- Needed once a year: a mount for a round camera on the head of a small rover. The camera's up-and-down aim must be set by hand once, then stay put.
- Datum: the top of a 5 mm plywood platform, below the camera's lens axis, which is 30.5 mm up.
- Camera: body 54 mm in diameter and 34 mm long, about 65 g, with a 56 mm bezel round its front that reaches 2 mm back. It has an M3 threaded boss on each side; the boss faces are 59 mm apart, 26 mm above the datum and 14 mm behind the camera's front.
- A transmitter case sticks out of one side of the camera, 20 to 34 mm behind its front, with its underside 32.5 mm up.
- Pellet hoppers stand 35 mm to each side of the lens axis.
- Loads: the camera's weight, driving shocks and an occasional hand.

The two bosses suggest a U that grips the camera from both sides and lets it turn for aiming. I make it from 1.5 mm DC01 sheet, laser-cut and bent twice. At 62 mm wide outside, it leaves exactly 59 mm between the uprights, so the boss faces sit flat against them and tightening the screws locks the aim by friction.

The uprights are 31 mm high. That leaves 3.3 mm of metal above the 3.4 mm pivot holes and passes 1.5 mm under the transmitter case while the camera is level. Aiming uses that gap up: at about 8° upwards the case meets the upright's rear corner, and at about 4° downwards the bezel meets the foot. The seat trims the aim by that much and no more. Screw heads outside the uprights still clear the hoppers. The top corners are rounded to 2 mm for hands.

The seat is 26 mm deep. Its foot has two M3 holes, 40 mm apart. Placed that far out, they lie where the round body curves upwards, so nuts fit beneath it; in the middle there are only 2 mm between body and steel, and 1 mm under the bezel.

The model, in OpenSCAD:

```openscad
// Camera seat.

$fn = 96;
eps = 0.01;

STRIP = 1.5;    // the turret's steel
STRIP_R = 0.8;  // its inside bend radius
CORNER = 2;     // of steel that a hand can meet
M3_CLEAR = 3.4;
SEAT_W = 62;
SEAT_H = 31;
SEAT_D = 26;
SEAT_SCREW_PITCH = 40;
SEAT_PIVOT_Z = 26;
SIDES = [1, -1];

// A w by h rectangle that stands on y = 0, with its two lower corners rounded.
module trough(w, h, r) {
    hull() {
        for (s = SIDES)
            translate([s * (w / 2 - r), r]) circle(r);
        translate([-w / 2, r]) square([w, h - r]);
    }
}

// The section of the bent strip: a floor and two upright legs.
module bent(w, h, t, r) {
    difference() {
        trough(w, h, r + t);
        translate([0, t]) trough(w - 2 * t, h, r);
    }
}

// The seat from the side, with its upper corners rounded.
module side_outline() {
    hull() {
        for (s = SIDES)
            translate([s * (SEAT_D / 2 - CORNER), SEAT_H - CORNER]) circle(CORNER);
        translate([-SEAT_D / 2, -eps]) square([SEAT_D, SEAT_H - CORNER + eps]);
    }
}

module seat() {
    difference() {
        intersection() {
            rotate([90, 0, 0])
                linear_extrude(SEAT_D + 2 * eps, center = true)
                    bent(SEAT_W, SEAT_H + eps, STRIP, STRIP_R);
            rotate([90, 0, 90])
                linear_extrude(SEAT_W + 2 * eps, center = true)
                    side_outline();
        }
        for (s = SIDES)
            translate([s * SEAT_SCREW_PITCH / 2, 0, -eps])
                cylinder(d = M3_CLEAR, h = STRIP + 2 * eps);
        translate([0, 0, SEAT_PIVOT_Z])
            rotate([0, 90, 0])
                cylinder(d = M3_CLEAR, h = SEAT_W + 2 * eps, center = true);
    }
}

seat();
```
